This part joins a servo motor to a long drive shaft in line with it, inside a robot's arm. Distances are from the motor's flange face, towards the drive shaft.

- Motor shaft: 14 mm, ends at 30 mm. Its key is 5 mm wide, stands 2 mm proud and lies at 11 to 27 mm.
- Drive shaft: 12 mm, starts at 31 mm. Its key, with the same width and height, lies at 33 to 49 mm. This shaft is held at its far end and must be free to slide here.
- The motor's shaft has a collar up to 3 mm. Round it the motor's fixed spigot, 110 mm in diameter, stands up to 3.5 mm. A pulley on another shaft starts at 51 mm.
- The part goes in on the motor and must slip over the drive shaft out of sight.
- Torque 14 N m at peak, both ways; 3,000 rpm.
- Room up to 90 mm in diameter.
- 1,200 a year.

Both shafts are in line and one of them may slide, so a plain keyed sleeve does the job. It is turned from C45, 32 mm in diameter and 43.5 mm long, from 6 to 49.5 mm. That clears the motor's collar by 3 mm, its spigot by 2.5 mm and the pulley by 1.5 mm.

The bore is 12 mm for the drive shaft and steps to 14 mm for the motor, 1 mm past the motor shaft's end. One keyway, 5 mm wide, is broached right through at the depth that the 14 mm shaft needs. It is deeper than the 12 mm shaft asks, but a single pass cuts it and both keys line up.

At peak the smaller shaft's key carries 14 / 0.006 = 2,330 N on 2 × 11 mm, or 106 MPa, which C45 bears. An M5 set screw over the motor's key keeps the sleeve on the motor. The drive shaft's end has none and slides.

The model, in OpenSCAD:

```openscad
// Coupling. The motor's flange face is at z = 288 and the drive shaft lies below it: a distance d from the flange is at z = 288 - d.

$fn = 96;
eps = 0.01;

LEAD_IN = 0.5;
KEY_W = 5;
KEY_PROUD = 2.3;
MOTOR_X = 288;
BELT_X = 217;
PULLEY_FACE = 20;
PULLEY_HUB = 10;

SHAFT_D = 14;
SHAFT_L = 30;
A6_D = 12;
A5_END = BELT_X + PULLEY_FACE / 2 + PULLEY_HUB;
A6_END = MOTOR_X - SHAFT_L - 1;
COUPLING_D = 32;
COUPLING_ENDS = [A5_END + 1.5, MOTOR_X - 6];
MOTOR_KEY = 19;  // from a wrist motor's flange
SCREW_D = 5;
SCREW_DEPTH = 11;

// Outlines are (diameter, height) points, with a lead-in on each free corner.
COUPLING = [
    [COUPLING_D - 2 * LEAD_IN, COUPLING_ENDS[0]],
    [COUPLING_D, COUPLING_ENDS[0] + LEAD_IN],
    [COUPLING_D, COUPLING_ENDS[1] - LEAD_IN],
    [COUPLING_D - 2 * LEAD_IN, COUPLING_ENDS[1]]
];
// from the motor's end down
COUPLING_BORE = [
    [SHAFT_D + 2 * LEAD_IN, COUPLING_ENDS[1]],
    [SHAFT_D, COUPLING_ENDS[1] - LEAD_IN],
    [SHAFT_D, A6_END],
    [A6_D + 2 * LEAD_IN, A6_END],
    [A6_D, A6_END - LEAD_IN],
    [A6_D, COUPLING_ENDS[0] + LEAD_IN],
    [A6_D + 2 * LEAD_IN, COUPLING_ENDS[0]]
];

// Revolves (diameter, height) points about z.
module turned(profile) {
    rotate_extrude()
        polygon([for (p = profile) [p[0] / 2, p[1]]]);
}

module hub_keyway(bore, z0, z1, width = KEY_W, proud = KEY_PROUD) {
    translate([0, -width / 2, z0 - eps])
        cube([bore / 2 + proud, width, z1 - z0 + 2 * eps]);
}

// A thread is drawn at its major diameter.
module set_screw() {
    translate([COUPLING_D / 2 - SCREW_DEPTH, 0, MOTOR_X - MOTOR_KEY])
        rotate([0, 90, 0])
            cylinder(d = SCREW_D, h = SCREW_DEPTH + 1);
}

difference() {
    turned(concat(COUPLING, COUPLING_BORE));
    hub_keyway(SHAFT_D, COUPLING_ENDS[0], COUPLING_ENDS[1]);
    set_screw();
}
```
